- A drive unit on a sliding plate is pushed backward to tension its chain. This piece holds the M8 x 40 screw that pushes.
- Datum: the top of the steel floor, 1.9 mm thick.
- A cross bar, 10 high and 40 wide, is welded to the floor. The piece goes against the bar's front face.
- The plate lies on the bar, from 10 to 17.9 above the floor. The edge to be pushed is 14 behind the bar's front face, so the screw passes over the bar.
- A flange nut, 17.9 across, locks the screw from the front.
- The chain's pull comes back through the screw: 2.1 kN, 3.8 at the peak, directed forward.
- Other equipment begins 19 ahead of the bar, and 12 to one side of the screw's axis.
- Needed: 4,800 a year.

The screw has to clear the bar and still meet the plate's edge. With its axis 16 mm above the floor, the 8 mm shank passes 2 mm over the bar and the axis lies within the plate's thickness.

The lug is a plain block, sawn from 40 x 10 mm S235 flat bar and drilled and tapped M8 in a jig. It welds to the floor and to the bar. Ten millimetres gives the thread more than one diameter, and leaves 9 mm to the equipment in front.

The 28 mm height lets the whole flange of the lock nut seat, with 3 mm to spare above it. At the peak, 3,800 N x 16 mm = 61 N m bends the foot. Its section is 40 x 10²/6 = 667 mm³, so the stress is 91 MPa.

The model, in CadQuery:

```python
"""Jack lug. It stands on the floor at z = 0, against the cross bar's front face at x = 0; the seam on the bar's top leaves a gap for the screw."""

import cadquery as cq

BAR_W = 40
BAR_T = 10
JACK_UP = 16
LUG_H = 28

result = (
    cq.Workplane("XY")
    .box(BAR_T, BAR_W, LUG_H, centered=(False, True, False))
    .cut(cq.Workplane("YZ").center(0, JACK_UP).circle(8 / 2).extrude(BAR_T))  # M8
)
```
